Datum: valve block axis, z up from its underside, +x to the right.

- Job: right half of a housing round a pump's valve block. It meets a left half at x = 0 and is never opened again.
- Block: 34.8 mm across up to a shoulder at z 39, then a 31.4 mm neck. A 33 mm thread and a collar start at z 41.
- Bottle nut below: bore 35.4, top at z 6. When unscrewed it may rise 2 mm, then lifts the head (about 5 N) by this housing.
- Two loose cross pins, 2.5 mm, at y −13.4, z 23 and 33, end at x 8. They may creep out 4 mm at most.
- At z 28: outlet shank 10.5 mm toward −y, with a nut face at y −19.3; vent shank 8 mm toward +y, its shoulder bearing at y 19.
- Selector knob: 16.4 mm, along x at y −4, z 28.
- Splashes of acid, alkali and ethanol. 2,000 a year.

The cover has to close three things in: block, pins and bottle nut. PP bears the splashes, moulds cheaply and can be welded ultrasonically to the left half.

The inside is 34.9 mm across, 0.1 over the block. The outside is 38 mm, which gives the vent cap its shoulder at y 19 and clears the outlet nut by 0.3 mm. That leaves a wall of 1.55 mm.

The lower edge lies at z 8, so the nut has its 2 mm of play. It overlaps the nut's bore by 1.3 mm all round and lifts the head there. At the top a lip reaches in over the block's shoulder and ends at z 40.5, below the collar.

The curved wall meets a creeping pin's edge after about 1.7 mm, so the pins cannot leave. The side opening is about 17 mm for the knob. Half-holes clear both shanks by 0.2 mm a side.

Two tongues, 12 mm tall, stand 1 mm past the seam and locate the halves for welding.

With flat seam faces on both sides the halves would weld poorly. So each seam face of this right half has a pointed ridge 0.5 mm high and 0.6 mm wide at its foot, above and below the half-holes, in line with the 0.8 mm of wall outside the tongues. The tongues are 0.5 mm deep in the left half when the ridges touch it, so the halves are located before anything melts. The left half's seam faces stay flat, for the ridges to melt against.

The model, in FreeCAD:

```python
"""Right cover."""

from math import radians, tan

import FreeCAD as App
import Part
from FreeCAD import Vector

DRAFT = 1
BLOCK_D = 34.8
BLOCK_H = 39
SPIGOT_D = 33
PORT_Z = 28
PLUG_Y = -4
SPOT_D = 17
VENT_D = 8
COVER_D, COVER_Z, COVER_TOP, COVER_BEAD = 38, 8, 40.5, 39.4
SHANK_D = 10.5
RIDGE_W, RIDGE_H = 0.6, 0.5  # the weld ridges' foot and height


def cover_step():  # locates the covers on each other for welding
    width = BLOCK_D + 1.6
    gap = BLOCK_D + 0.1
    step = Part.makeBox(2, width, PORT_Z - COVER_Z - 8, Vector(-1, -width / 2, COVER_Z + 1))
    return step.cut(Part.makeBox(3, gap, PORT_Z, Vector(-1.5, -gap / 2, 0)))


def weld_ridges():  # they melt against the left cover's flat seam faces
    middle = (COVER_D + BLOCK_D + 1.6) / 4  # of the wall outside the tongues
    ridges = []
    for side, shank_d in ((-1, SHANK_D), (1, VENT_D)):
        hole = shank_d / 2 + 0.2
        for start, end in ((COVER_Z, PORT_Z - hole), (PORT_Z + hole, COVER_TOP)):
            # each ridge stops 0.5 short of the seam face's ends
            points = [Vector(x, side * middle + y, start + 0.5)
                      for x, y in ((0, RIDGE_W / 2), (-RIDGE_H, 0), (0, -RIDGE_W / 2))]
            foot = Part.Face(Part.makePolygon(points + points[:1]))
            ridges.append(foot.extrude(Vector(0, 0, end - start - 1)))
    return Part.makeCompound(ridges)


def half_cover():
    r = COVER_D / 2
    inner = BLOCK_D / 2 + 0.05
    outline = [
        (inner, COVER_Z),
        (r, COVER_Z + 0.2),
        (r, COVER_TOP - 3),
        (COVER_BEAD / 2, COVER_TOP - 2.2),
        (COVER_BEAD / 2, COVER_TOP - 0.5),
        (SPIGOT_D / 2, COVER_TOP),
        (SPIGOT_D / 2, BLOCK_H + 0.2),
        (inner, BLOCK_H + 0.05),
    ]
    points = [Vector(0, y, z) for y, z in outline]
    profile = Part.Face(Part.makePolygon(points + points[:1]))
    cover = profile.revolve(Vector(0, 0, 0), Vector(0, 0, -1), 180)

    # the outlet fitting and the vent cap
    port = Vector(0, 0, PORT_Z)
    outlet = Part.makeCylinder(SHANK_D / 2 + 0.2, COVER_D, port, Vector(0, -1, 0))
    vent = Part.makeCylinder(VENT_D / 2 + 0.2, COVER_D, port, Vector(0, 1, 0))

    # the spot hole narrows inward
    start, end = r + 1, 8
    spot_r = (SPOT_D + 0.2) / 2
    depth = start - end
    spot = Part.makeCone(spot_r - depth * tan(radians(DRAFT)), spot_r, depth,
                         Vector(end, PLUG_Y, PORT_Z), Vector(1, 0, 0))
    return cover.cut(outlet).cut(vent).cut(spot)


result = half_cover().fuse(cover_step()).fuse(weld_ridges()).removeSplitter()
Part.show(result)
```
